A servo motor's rotor is glued on a hollow shaft inside a robot joint. It also has to be pressed against the shaft's collar, so that it stays put if the glue lets go.

- The rotor's bore is 38 mm, its outside 54 mm.
- Behind the rotor the shaft carries a thread, M36 × 1, which begins 1 mm behind the rotor's end face.
- A fixed plate follows 5.5 mm behind the rotor's end face; the coils around leave 57 mm of diameter free.
- Peak motor torque is 10 N m, at up to 2600 rpm.
- It is tightened from behind, before the plate goes on.
- Magnets are near.
- Quantity: 800 a year.

With a thread on the shaft and 5.5 mm of room, a thin ring nut is the obvious form. It is turned from 303 stainless, which cuts cleanly and is hardly magnetic, so it does not draw the rotor's field aside.

The nut is 5 mm thick, which leaves 0.5 mm to the fixed plate and engages four turns of thread. Its outside is 45 mm, so within its 0.3 mm chamfer it bears on a ring 3.2 mm wide at the rotor's bore and stays well inside the coils.

Flats or slots would need more height or width. Two holes, 2 mm across and 3 deep, take a pin spanner instead. To hold 10 N m without glue, the rotor needs 10 / (0.15 × 2 × 0.02) = 1.7 kN between collar and nut. That takes about 0.2 × 1.7 × 36 = 12 N m on the spanner, or 300 N on each pin.

Nothing in the nut's shape locks it. The motor's torque reverses and can work a dry nut loose, and half a turn back brings it against the fixed plate. So medium-strength thread locker goes on its thread before it is tightened. If the glue lets go, half of the 10 N m reaches the nut through the rotor's end face. Over 4 mm of thread that is 5000 / (18 × π × 36 × 4) = 0.6 N/mm², far less than such a locker holds.

CAD program (build123d, mm):

```python
"""Rotor clamp 32. The rotor's end face lies at z = 126.5, and the fixed plate beyond it, toward +z.
Medium-strength thread locker goes on its thread before it is tightened."""

import math
from types import SimpleNamespace
from build123d import *

KEY_LENGTH = 10
RACE_Z = 8
NIP = 0.02
SENSOR_PILOT = 3
POTTING = 2
PLATE_RIM = 4
PLATE_LENGTH = 13
REAR_PLATE = 8
REAR_PILOT = 2
CLAMP_LENGTH = 5
BRAKE_PILOT = 1
CODE_HUB = 4.5
CODE_DISC = 1.5
READ_GAP = 0.5
HEAD_HEIGHT = 3
BRACKET = 3
SHORT_PILLAR = 12
HEAT_TOP = 2
CAP_SPIGOT = 2.5


def joint_size(**sizes):
    """A joint's sizes, and the places along its axis that follow from them. z runs backward along the shaft."""
    s = SimpleNamespace(**sizes)
    s.race_end = RACE_Z + s.race_width
    s.seat_z, s.sensor_z, s.cup_z = s.race_end - NIP, s.race_end - SENSOR_PILOT, s.race_end + s.sensor_rim + s.hub_step
    s.plate_z = s.cup_z + s.cup_length
    s.ring_z, s.case_z, s.collar_end = s.plate_z - s.ring_width, s.plate_z + PLATE_RIM, s.plate_z + s.ring_width + 1
    s.hub_z, s.gauge_r = s.sensor_z - POTTING - 1, s.tube_r + 8
    s.stack_z = s.plate_z + PLATE_LENGTH + 1 + s.winding
    s.stack_end = s.stack_z + s.stack
    s.case_end = s.stack_end + s.winding + 1 + REAR_PILOT
    s.brake_z = s.case_end + REAR_PLATE
    s.brake_end = s.brake_z - BRAKE_PILOT + s.brake_length
    s.bracket_z = s.brake_z + s.pillar
    s.code_z = s.bracket_z - HEAD_HEIGHT - READ_GAP - CODE_DISC - CODE_HUB
    s.magnet_z = s.bracket_z + BRACKET + HEAD_HEIGHT + READ_GAP
    s.board_z = s.bracket_z + BRACKET + SHORT_PILLAR
    s.seam_z = s.length - s.cap_depth
    s.lug_z, s.heat_z = s.seam_z + CAP_SPIGOT, s.board_z - HEAT_TOP
    s.mount_r, s.rim_screw_r, s.pillar_r = (s.race_out + s.shell_r) / 2, (s.rim_r + s.race_in) / 2, s.board.pillar_r
    s.gear_case_r, s.motor_case_r, s.code_r = s.ring_r + s.mount_screw[0] - 0.5, s.stator_r + 8, s.rear_r + 6.5
    s.dowel_r, s.lead_z, s.key_z, s.flat_z = s.spigot_r - s.rim / 2, s.stack_end + 1.5, s.brake_z + 1 + KEY_LENGTH / 2, s.code_z + CODE_HUB / 2
    return s


BIG_BOARD = SimpleNamespace(name="large", r=51, hole=11, pillar_r=46.5, power_r=16, signal_r=43, power="Main power", power_on=("Main power", 16), motor="Main motor")
LARGE = joint_size(
    name="32", r=79, length=206, dome=[(40, 0), (56, 14), (68, 30), (75.5, 49), (78, 62), (79, 80)], cap_depth=32, lug_r=58,
    count=12, spigot_r=71, spigot=18, rim=11, web=6, radial_screw=(6, 16), rim_screw=(5, 30), pin=5,
    sensor_rim=8, hub_step=2, hub_r=27, rim_r=35.5, spoke=6,
    race_in=45, race_out=65, race_width=16, race_face=5, shell_r=73, shell_step=32, mount_screw=(4, 35), slide_ring=4.5,
    ratio=120, cup_r=40.5, guard_r=43, cup_length=42, boss_r=26, boss_bore=13, boss=5, cup_clamp=3, boss_screw_r=20, boss_screw=(8, 20),
    ring_r=55, ring_width=14, ring_screw_r=50, ring_screw=(5, 35), cam_screw=(3, 16),
    front_r=20, rear_r=15, seat_r=19, thread_r=18, shaft_bore=12, tube_r=11, journal_r=10, tube_bore=9, lane_r=4.5, tube_ball=("F6704", 27),
    stator_r=42.5, rotor_r=27, stack=32, winding=4.5, brake_r=42, brake_length=18, key=3, pillar=27, board=BIG_BOARD,
    drop_r=59, wire=3.4, motor_lead=4.5, motor=(3.6, 10), per_amp=0.195, rpm=2600, holds=4.5, rated=270, peak=346,
    grams=dict(race=750, gear=890, motor=800, brake=630, potting=30))


def sin(degrees):
    return math.sin(math.radians(degrees))


def cos(degrees):
    return math.cos(math.radians(degrees))


def polar(r, angle):
    return r * cos(angle), r * sin(angle)


def circle_of(r, count, first=0):
    return [polar(r, first + 360 * k / count) for k in range(count)]


def mix(a, b, share):
    return tuple(u + (v - u) * share for u, v in zip(a, b))


def chamfered(profile):
    """The corners of a profile of (r, z) or (r, z, chamfer)."""
    points = []
    for before, here, after in zip(profile[-1:] + profile, profile, profile[1:] + profile[:1]):
        points += [mix(here[:2], to[:2], here[2] / math.dist(here[:2], to[:2])) for to in (before, after)] if len(here) > 2 else [here]
    return points


def half_section(profile):
    with BuildSketch(Plane.XZ) as sketch:
        Polygon(*chamfered(profile), align=None)
    return sketch.sketch


def holes(name, points, z, way, d, depth, **more):
    """Holes along z that enter at that height; more may give tap and thread, counterbore, lead, ream or through."""
    return SimpleNamespace(**dict(name=name, points=points, z=z, way=way, d=d, depth=depth, tap=0, counterbore=None, lead=0, ream=False, through=False) | more)


def cutter(profile):
    with BuildPart() as part:
        revolve(half_section([(0, profile[0][1]), *profile, (0, profile[-1][1])]), Axis.Z)
    return part.part


def drill(groups):
    cutters = []
    for h in groups:
        wide, deep = (h.tap, h.thread) if h.tap else h.counterbore or (h.d, h.depth)
        tool = cutter([(wide / 2 + h.lead, 0)] * bool(h.lead) + [(wide / 2, h.lead), (wide / 2, deep)] + [(h.d / 2, deep), (h.d / 2, h.depth)] * (deep < h.depth))
        cutters += [Plane((x, y, h.z), z_dir=(0, 0, h.way)) * tool for x, y in h.points]
    add(cutters, mode=Mode.SUBTRACT)


def rotor_clamp_profile(s):
    outer, end = s.seat_r + 3.5, s.stack_end + CLAMP_LENGTH
    return [(s.thread_r, s.stack_end), (outer, s.stack_end, 0.3), (outer, end, 0.3), (s.thread_r, end)]


def rotor_clamp_holes(s):
    return [holes("pin spanner", circle_of(s.thread_r + 2.2, 2), s.stack_end + CLAMP_LENGTH, -1, 2, 3)]


s = LARGE

with BuildPart() as part:
    revolve(half_section(rotor_clamp_profile(s)), Axis.Z)
    drill(rotor_clamp_holes(s))

result = part.part
```
